This is the moving platform of a delta robot: six rods carry it, and it carries the turning tool spindle. Heights count from the plane of the ball centres. The balls stand in three pairs at 120°, each pair 90 mm apart on a line 60 mm from the spindle's axis. Every ball stud has an M8 thread 14 mm long and a seat 13 mm wide, 20 mm inside its ball. Two bearings of 40 mm outside diameter fill the height from +1 to −23 mm, with a 28 mm lock nut above them. A 58 mm cover clamps their outer rings from below; its flange lies at −25.5 mm, and its three M3 screws sit on a 49.5 mm circle, midway between the pairs. A fork turns above +9 mm. A ball sees up to 760 N in any direction, and every gram is flung about at 5 g. We need 100 a year.

Low weight and strong threads both point to 7075. Across a stud, 760 N works on a 20 mm lever against half the seat's width, so the thread holds 760 × 20 / 6.5 = 2.3 kN with every reversal. The threads are 17 mm deep, and the two core holes in each 50 mm bar, drilled deeper, still leave about 6 mm between their ends.

The shape is a star 16 mm thick. Its 24 mm webs, each lightened by a 12 mm hole, join three bars to a round housing. The top ends at +8 mm, 1 mm under the fork.

Both bearings share one bore, milled in the same set-up as the star. A 35 mm opening above them lets the lock nut through and leaves a 2.5 mm ledge for the outer ring. The housing ends at −24.5 mm, 1 mm short of the cover's flange, so the cover's screws press on the rings and not on the housing.

The part in build123d (millimetres):

```python
"""Platform."""

from math import cos, hypot, radians, sin, tan
from build123d import *

WRIST_RADIUS = 60
ARM_ANGLES = (0, 120, 240)
LEAD_IN = 0.5
PITCH = {3: 0.5, 4: 0.7, 5: 0.8, 6: 1, 8: 1.25, 16: 2, 17: 1}
BEARING_PRESS = 0.01
LUG_W = 50
STUD_THREAD = 8
STUD_TAP = 17
PLATFORM_T, WEB_W, WEB_BLEND, WEB_HOLE, WEB_HOLE_R, BAR_W, BAR_CORNER = 16, 24, 6, 12, 40, 20, 2
HOUSING_D, SHOULDER_BORE = 58, 35
BEARING_D = 40
BEARING_W = 12
BEARING_TOP = 1
BEARING_BOTTOM = BEARING_TOP - 2 * BEARING_W
COVER_SPIGOT = 2.5
COVER_PCD = 49.5
COVER_TAP = 11.5
COVER_GAP = 1  # between cover and platform, so that the screws press the spigot on the outer rings whatever their widths
COVER_Z = BEARING_BOTTOM - COVER_SPIGOT
HOUSING_Z = COVER_Z + COVER_GAP
CUT = Mode.SUBTRACT


def polar(radius, angle):
    return radius * cos(radians(angle)), radius * sin(radians(angle))


def circle_of(pcd, count, first=0):
    return [polar(pcd / 2, first + 360 * k / count) for k in range(count)]


def level(points, z):
    return [(x, y, z) for x, y in points]


def facing(point, way):
    return Plane(point, z_dir=way).location


def turned(points):
    """A half section (radius, z), turned about Z."""
    with BuildPart() as solid:
        with BuildSketch(Plane.XZ):
            with BuildLine():
                Polyline(*points, close=True)
            make_face()
        revolve(axis=Axis.Z)
    return solid.part


def holes(points, way, d, depth, lead=0, point=False):
    """Holes that enter at the points and run along way; lead chamfers the mouth, point leaves a 140 degree drill point."""
    mouth = [(d / 2 + lead, 0), (d / 2, lead)] if lead else [(d / 2, 0)]
    tool = turned([(0, 0), *mouth, (d / 2, depth), (0, depth + point * d / 2 * tan(radians(20)))])
    return [facing(p, way) * tool for p in points]


def tapped(points, way, d, depth):
    """Blind tapped holes: the thread at its major diameter, the core hole three pitches deeper."""
    core = (d - PITCH[d]) / 2
    end = depth + 3 * PITCH[d]
    tool = turned([(0, 0), (d / 2, 0), (d / 2, depth), (core, depth), (core, end), (0, end + core * tan(radians(20)))])
    return [facing(p, way) * tool for p in points]


PZ = (0, 0, 1)
NZ = (0, 0, -1)
COVER_SCREWS = circle_of(COVER_PCD, 3, 60)
STUD_SEATS = [(Vector(WRIST_RADIUS, s * LUG_W / 2, 0).rotate(Axis.Z, a), Vector(0, -s, 0).rotate(Axis.Z, a)) for a in ARM_ANGLES for s in (1, -1)]

with BuildPart() as platform:
    with BuildSketch() as star:
        Circle(HOUSING_D / 2)
        with PolarLocations(WRIST_RADIUS / 2, 3):
            Rectangle(WRIST_RADIUS, WEB_W)
        with PolarLocations(WRIST_RADIUS, 3):
            RectangleRounded(BAR_W, LUG_W, BAR_CORNER)
        inner = (HOUSING_D / 2, hypot(WRIST_RADIUS - BAR_W / 2, WEB_W / 2))
        fillet([v for v in star.vertices() if any(abs(hypot(v.X, v.Y) - r) < 0.01 for r in inner)], WEB_BLEND)
        with PolarLocations(WEB_HOLE_R, 3):
            Circle(WEB_HOLE / 2, mode=CUT)
    extrude(amount=PLATFORM_T / 2, both=True)
    with BuildSketch():
        Circle(HOUSING_D / 2)
    extrude(amount=HOUSING_Z)
    add(holes([(0, 0, PLATFORM_T / 2)], NZ, SHOULDER_BORE, PLATFORM_T, LEAD_IN), mode=CUT)
    add(holes([(0, 0, HOUSING_Z)], PZ, BEARING_D - BEARING_PRESS, BEARING_TOP - HOUSING_Z, LEAD_IN), mode=CUT)
    add(tapped(level(COVER_SCREWS, HOUSING_Z), PZ, 3, COVER_TAP), mode=CUT)
    for seat, way in STUD_SEATS:
        add(tapped([seat], way, STUD_THREAD, STUD_TAP), mode=CUT)

result = platform.part
```
